A thumb lever outside a reel's cover frees the spool by moving a slide inside. This part links them. Heights are from the slide's upper face; angles hold at mid-swing, about the lever's pivot.

- Lever: swings 90 degrees, arm at 177. Its underside, at 13.1 mm, has a socket 8.1 mm across with flats 5.1 apart along the arm, 3.5 deep. Its M2.5 × 8 screw reaches down to 9.9 mm.
- Plastic bearing in the cover: bore 8.05 mm, from 4.9 to 12.9 mm.
- Slide: 1 mm sheet, moves 7.8 mm along 0 degrees, by a cross slot 3.8 mm wide at 270. Floor 1.7 mm down.
- Toggle spring: 1.5 mm wire, its underside at 8.7 mm, hooking down 10.5 mm from the pivot at 80 degrees.
- Stops: 6 mm pegs in the cover, from 1.8 mm up, 12.6 mm from the pivot, 72 degrees either side of the spring's hook.
- An 80 N shove, 25.5 mm out on the lever, against a stop.
- Salt water; 30,000 a year.

Peg, lug, journal and flats sit at fixed angles to each other, so I cast them as one piece in zinc, which fills such small shapes well. It is nickel plated against salt.

A quarter turn must give 7.8 mm, and 2 × 5.5 × sin 45° does, so the peg stands 5.5 mm off centre. It is 3.5 mm thick for the 3.8 mm slot and ends 0.5 mm above the floor.

The disc has an 8.5 mm radius and turns inside the stops. One lug, about 5.5 mm wide, does two jobs: its sides meet the stops, and a small boss on it holds the spring's hook in a cored hole. The lug touches a stop 11.2 mm out, so the shove puts 80 × 25.5 / 11.2 = 180 N on it, taken by 2.7 mm of the lug's height.

The journal is 7.92 mm across, with a slight draft. A 10 mm hub under it keeps the disc off the bearing. Above, flats 4.9 mm apart carry the lever, and an M2.5 thread down the middle takes its screw. A core from below keeps the middle from being a thick lump.

The model, in CadQuery:

```python
"""Cam. Drawn at mid-swing, with the peg at -y; its lug meets the stops and carries the spring's hook.

z = 0 lies 1.5 mm above the slide's upper face; FLOOR_Z is the slide's underside.
"""

from math import cos, radians, sin, sqrt, tan
import cadquery as cq


def polar(r, angle, about=(0, 0)):
    return about[0] + r * cos(radians(angle)), about[1] + r * sin(radians(angle))


DRAFT = 2
FLOOR_Z = -2.5
SCREW_D = 2.5
LEVER_ANGLE = 132
SWING = 90
LEVER_Z = 11.6
CAM_R, CAM_Z, CAM_T, CAM_PLAY = 8.5, -1.2, 4.2, 0.2
CAM_KEY, CAM_KEY_H, CAM_TAP_Z = (8, 5), 3.5, 7
CAM_BUSH = (CAM_KEY[0] + 0.15, 10, 8)  # of acetal: bore, which closes by 0.1 as it is pressed in, seat, length
CAM_BUSH_Z = LEVER_Z - CAM_PLAY - CAM_BUSH[2]
DEAD_CENTRE = 80
HOOK_R = 10.5
HOOK_HOLE = 1.9
HOOK_TOP = 5.9
LUG_R = 13.5
LUG_W = 5.4
THROW, PEG_D = 5.5, 3.5


def keyed(size, start, play=0):
    """A circle with two flats along x, at the height start."""
    r, y = (size[0] + play) / 2, (size[1] + play) / 2
    x = sqrt(r**2 - y**2)
    return (
        cq.Workplane("XY", origin=(0, 0, start))
        .moveTo(-x, -y)
        .lineTo(x, -y)
        .threePointArc((r, 0), (x, y))
        .lineTo(-x, y)
        .threePointArc((-r, 0), (-x, -y))
        .close()
    )


def pegs(places, r, start, end, draft=0):
    """Round bosses or holes of radius r at the height start, which widen by the draft toward end."""
    height, way = abs(end - start), cq.Vector(0, 0, end - start)
    far = r + height * tan(radians(draft))
    points = [cq.Vector(x, y, start) for x, y in places]
    return cq.Workplane("XY").newObject(
        [cq.Solid.makeCone(r, far, height, p, way) if draft else cq.Solid.makeCylinder(r, height, p, way) for p in points]
    )


top, hub, hook = CAM_Z + CAM_T, CAM_BUSH_Z - CAM_PLAY, [polar(HOOK_R, DEAD_CENTRE)]

# the disc and its lug, drawn with x along the lug
lug_y, lug_r = (LUG_W + 0.3) / 2, 1.2
lug_x = sqrt(CAM_R**2 - lug_y**2)
part = (
    cq.Workplane(cq.Plane((0, 0, CAM_Z), (*polar(1, DEAD_CENTRE), 0), (0, 0, 1)))
    .moveTo(lug_x, -lug_y)
    .lineTo(LUG_R - lug_r, -lug_y)
    .tangentArcPoint((lug_r, lug_r))
    .lineTo(LUG_R, lug_y - lug_r)
    .tangentArcPoint((-lug_r, lug_r))
    .lineTo(lug_x, lug_y)
    .threePointArc((-CAM_R, 0), (lug_x, -lug_y))
    .close()
    .extrude(CAM_T, taper=DRAFT)
)

# the peg
part = part.union(pegs([(0, -THROW)], PEG_D / 2, CAM_Z, FLOOR_Z - 0.2))
part = part.faces("<Z").edges().chamfer(0.3)

# the hub, the hook's boss and the shaft with its key
key = (
    keyed((CAM_KEY[0] - 0.15, CAM_KEY[1]), LEVER_Z - 0.3, -0.1)
    .extrude(CAM_KEY_H + 0.3, taper=1)
    .rotate((0, 0, 0), (0, 0, 1), LEVER_ANGLE + SWING / 2)
)
part = (
    part.union(pegs([(0, 0)], CAM_BUSH[1] / 2, top, hub))
    .union(pegs(hook, LUG_W / 2 - 0.2, top, HOOK_TOP, -DRAFT))
    .union(pegs([(0, 0)], CAM_KEY[0] / 2 - 0.04, hub, LEVER_Z - 0.3, -0.5))
    .union(key)
)

# the holes for the hook and the screw
result = (
    part.cut(pegs(hook, HOOK_HOLE / 2 - 0.1, CAM_Z, HOOK_TOP, 1))
    .cut(pegs([(0, 0)], 1.4, CAM_TAP_Z, CAM_Z, 1.5))
    .cut(pegs([(0, 0)], SCREW_D / 2, LEVER_Z + CAM_KEY_H, CAM_TAP_Z))
)
```
